We need the outer skin of a robot that hangs through a 254 mm hole. It keeps fingers out and the fan's draught in, and carries no load. It goes on last, when base, frame and flange are already joined and the connectors stand out at the side, and must come off for service.

Heights are from the base's 247 mm rim, angles from the frame's middle. Base and flange each have a 245.2 mm spigot, cut flat at 121.9 mm from the axis in line with the frame's flat; the flange's underside is at 422 mm. The frame offers a flat, 24 mm wide and 121.9 mm from the axis, with thirteen M3 threads 7 mm off its middle, from 24 to 408 mm at 32 mm pitch.

Openings are needed at 159 degrees for three D-subs, 53 mm wide over their jack screws, at 75, 92.5 and 110 mm; at 154 degrees for a push-in fitting, 8 mm across and for 4 mm tube, released by finger, at 23 mm; and at 178 degrees for a 16 mm round socket at 24 mm. Cleanroom wipes must not catch.

It can't slide on past flange and connectors, so it is a wrap: sheet that springs open, goes round the frame and is screwed shut along one seam.

That settles the thickness. To pass a 247 mm body, the sheet opens from about 123 to 168 mm radius. At 0.8 mm this strains the skin by 0.4 × (1/123 − 1/168) = 0.09 %, or 170 MPa, which 304 stands without a set. At 1.5 mm it would be 315 MPa, and the can would stay bent.

The blank is laser cut, one end is set inward on the brake, and then it is rolled to 247 mm and brushed. The set end lies on the frame's flat, and the other laps it by 14 mm. Thirteen 3.4 mm holes go through both.

The seam isn't flush: the lap lies flat, so its free edge stands 0.8 mm proud of the round skin, and its lower corner overhangs the base's rim by as much. Broken by only 0.2 mm, as brushing leaves an edge, it would catch a wipe, and so would a square corner. So the free edge is filed round to 0.6 mm, which leaves a step of 0.2 mm, and so is the lower one, whose rounding runs out to nothing as the overhang does. The corner between them is cut round to 3 mm in the blank.

The windows are 56 × 13, 16 and 24 mm. Brushing breaks their edges by 0.2 mm. The height of 421.6 mm leaves 0.4 mm under the flange.

The part in CadQuery (millimetres):

```python
"""Can. z = 0 is its lower edge, on the base's rim; CAN_TOP and the constants in _Z or _ZS count from the base's underside, 7 mm lower."""

import math
import cadquery as cq

CAN_D, CAN_T, CAN_Z, CAN_TOP, LAP, LAP_R, LAP_PLAY = 247, 0.8, 7, 429, 14, 1, 0.02
CAN_EDGE = 0.2  # brushing breaks the cut edges of the windows
LAP_EDGE_R, LAP_CORNER_R = 0.6, 3  # the lap stands proud of skin and rim: its free and lower edges are filed round, and the corner between them is cut round
LAP_FOOT = (-0.7, 0.2)  # the lap's lower edge is drawn rising so, and then cut level, so that its rounding runs out where the overhang ends
CAN_H = CAN_TOP - CAN_Z - 0.4  # it stands on the base and stays clear of the flange
CAN_BORE_R = CAN_D / 2 - CAN_T
SEAM_X = CAN_BORE_R - CAN_T  # the flat behind the lap
SEAM_ZS = [31 + 32 * k for k in range(13)]
FRAME_ANGLE, PANEL_ANGLE, SOCKET_ANGLE = 12, 171, 190
DSUB_ZS = (117, 99.5, 82)
DSUB_WINDOW = (56, 13)
SOCKET_Z, SOCKET_WINDOW, INLET_Y, INLET_Z, INLET_WINDOW, WINDOW_R = 31, 24, -10.5, 30, 16, 2
NO_2, NO_4, QUARTER = 2.18, 2.84, 6.35
THREADS = {NO_2: (0.454, 1.75, 2.5, 4.2), 2.5: (0.45, 2.05, 2.9, 5), NO_4: (0.635, 2.25, 3.2, 5.5), 3: (0.5, 2.5, 3.4, 6),
           4: (0.7, 3.3, 4.5, 8), 5: (0.8, 4.2, 5.5, 9.5), 6: (1, 5, 6.6, 11), QUARTER: (1.27, 5.1, 6.8, 11)}


def polar(r, angle):
    return r * math.cos(math.radians(angle)), r * math.sin(math.radians(angle))


def can_windows():
    """Each window of the can: direction from the seam, height, width and tallness."""
    panel = PANEL_ANGLE - FRAME_ANGLE
    inlet = panel + math.degrees(math.asin(2 * INLET_Y / CAN_D))
    return [*[(panel, z, *DSUB_WINDOW) for z in DSUB_ZS], (inlet, INLET_Z, INLET_WINDOW, INLET_WINDOW), (SOCKET_ANGLE - FRAME_ANGLE, SOCKET_Z, SOCKET_WINDOW, SOCKET_WINDOW)]


KINK_Y = math.sqrt((CAN_BORE_R - LAP_R) ** 2 - (SEAM_X - LAP_R) ** 2)  # where the inner end of the lap leaves the round

kink, half = math.degrees(math.atan2(KINK_Y, SEAM_X - LAP_R)), PANEL_ANGLE - FRAME_ANGLE


def filled(t):
    """The can as a solid block, out to t from its inner face."""
    return (
        cq.Workplane("XY")
        .moveTo(SEAM_X + t, 0)
        .lineTo(SEAM_X + t, KINK_Y)
        .tangentArcPoint(polar(CAN_BORE_R + t, kink), relative=False)
        .tangentArcPoint(polar(CAN_BORE_R + t, half), relative=False)
        .tangentArcPoint((CAN_BORE_R + LAP_PLAY + t, 0), relative=False)  # the outer end, as far as the lap, which lies on the inner one
        .close()
        .extrude(CAN_H)
    )


lap = (  # by itself, or its rounding would run on round the whole can
    cq.Workplane("YZ", origin=(CAN_BORE_R + LAP_PLAY, 0, 0))
    .polyline([(0, LAP_FOOT[0]), (LAP, LAP_FOOT[1]), (LAP, CAN_H), (0, CAN_H)])
    .close()
    .extrude(CAN_T)
    .edges("|X")
    .edges(cq.NearestToPointSelector((CAN_D / 2, LAP, 0)))
    .fillet(LAP_CORNER_R)
    .edges("|Z")
    .edges(cq.NearestToPointSelector((CAN_D / 2, LAP, CAN_H / 2)))
    .fillet(LAP_EDGE_R)  # it follows the corner to the lower edge
    .cut(cq.Workplane("XY", origin=(CAN_D / 2, LAP / 2, -LAP / 2)).box(LAP, 2 * LAP, LAP))
)

part = filled(CAN_T).cut(filled(0))
for angle, z, width, height in can_windows():
    plane = cq.Plane(origin=(0, 0, z - CAN_Z), xDir=(*polar(1, angle + 90), 0), normal=(*polar(1, angle), 0))
    window = cq.Workplane(plane).workplane(offset=CAN_D / 2 - 10)
    if width == height:
        window = window.circle(width / 2)
    else:
        window = window.placeSketch(cq.Sketch().rect(width, height).vertices().fillet(WINDOW_R))
    part = part.cut(window.extrude(12))

# the outer edges of the windows
part = (
    part.faces()
    .filter(lambda f: 1 < f.Center().z < CAN_H - 1 and f.BoundingBox().zlen < CAN_H / 2)
    .edges()
    .filter(lambda e: all(math.hypot(v.X, v.Y) > CAN_BORE_R + CAN_T / 2 for v in e.Vertices()))
    .chamfer(CAN_EDGE)
)

holes = (
    cq.Workplane("YZ", origin=(CAN_BORE_R, 0, 0))
    .pushPoints([(LAP / 2, z - CAN_Z) for z in SEAM_ZS])
    .circle(THREADS[3][2] / 2)
    .extrude(2 * CAN_T, both=True)
)

result = part.union(lap).cut(holes)
```
